A wall-climbing robot's wheel axles run in 6202 bearings (15 x 35 x 11), each behind a 20 x 37 x 6 lip seal, and this part holds one such pair in a 6 mm aluminium side plate with a 42 mm bore. It is fitted from the wheel's side, and nothing of it may stand out beyond the plate's outer face; a sprocket turns 21.5 mm inside that face. The bearing carries up to 1.5 kN across the axle and 0.8 kN outward along it. While the axle is pressed in, a tool must reach the inner ring (21.4 mm across) from outside, and a plug for a 25 mm hole closes the way afterwards. Grit and rain surround it; 240 are needed a year.

The plate is only 6 mm thick, less than the bearing's 11, so the seat has to reach inward past it. I turn a cup 20 mm long from 6061-T6, which leaves 1.5 mm to the sprocket. Bearing and seal seats, 35 and 37 mm, are finished from the open end in one setting, so they share an axis.

The outer 6 mm is the press seat, 42.07 mm for the 42 mm bore. The chamfers on cup and bore leave 5 mm of it in contact, so 1.5 kN bears with 1,500 / (42 x 5) = 7.1 MPa on average. The bearing's middle lies 5 mm inward of the seat's, and that lever raises the pressure at the edge to 7.1 x (1 + 6 x 5 / 5) = 50 MPa. 6061-T6 yields at 240 MPa or more, so the seat holds. A flange 50 mm across and 3 mm thick lands on the plate's inner face. Outward thrust therefore goes from the bearing into the cup's 2.5 mm floor and through the flange into the plate, and doesn't rely on the press fit.

A seat turned to 35 mm before pressing can pinch its bearing. In a wide plate of the same aluminium, 0.07 mm of press closes a plain ring of 35 x 42 mm by about 0.06 mm. Floor and flange hold back a part of that, but a 6202 has only 0.003 to 0.018 mm of play. So I turn both seats 0.2 mm under size, to 34.8 and 36.8 mm, and the model draws them so. They are bored to 35 and 37 mm once the cup is in its plate, which takes the plate back to the mill with its cups in. The chamfers at both seats are turned 0.1 mm deeper, so that boring leaves them at their full size.

The floor has a 25 mm hole. It clears the inner ring, so a sleeve can back that ring during pressing, and it takes the plug. Half-millimetre chamfers lead in the press seat and the seal.

The model, in CadQuery:

```python
"""Bearing cup."""

import cadquery as cq

LEAD_IN = 0.5
PLATE_T = 6
BEARING_D = 35
SEAL_D = 37
SEAL_W = 6
CUP_D, CUP_L, CUP_FLOOR, CUP_FLANGE_D, CUP_FLANGE_T, CUP_PRESS, CUP_HOLE_D = 42, 20, 2.5, 50, 3, 0.07, 25
BORE_STOCK = 0.1  # all round in both seats, which are bored to size once the cup is in its plate


seat, flange, bore, seal = (CUP_D + CUP_PRESS) / 2, CUP_FLANGE_D / 2, BEARING_D / 2, SEAL_D / 2

# The section (radius, height) of a round piece.
half_section = [
    (CUP_HOLE_D / 2, 0),
    (seat - LEAD_IN, 0),
    (seat, LEAD_IN),
    (seat, PLATE_T),
    (flange, PLATE_T),
    (flange, PLATE_T + CUP_FLANGE_T),
    (CUP_D / 2, PLATE_T + CUP_FLANGE_T),
    (CUP_D / 2, CUP_L - LEAD_IN),
    (CUP_D / 2 - LEAD_IN, CUP_L),
    (seal + LEAD_IN, CUP_L),
    (seal - BORE_STOCK, CUP_L - LEAD_IN - BORE_STOCK),
    (seal - BORE_STOCK, CUP_L - SEAL_W),
    (bore + 0.3, CUP_L - SEAL_W),
    (bore - BORE_STOCK, CUP_L - SEAL_W - 0.3 - BORE_STOCK),
    (bore - BORE_STOCK, CUP_FLOOR),
    (CUP_HOLE_D / 2, CUP_FLOOR),
]

result = cq.Workplane("XZ").polyline(half_section).close().revolve(360, (0, 0, 0), (0, 1, 0))
```
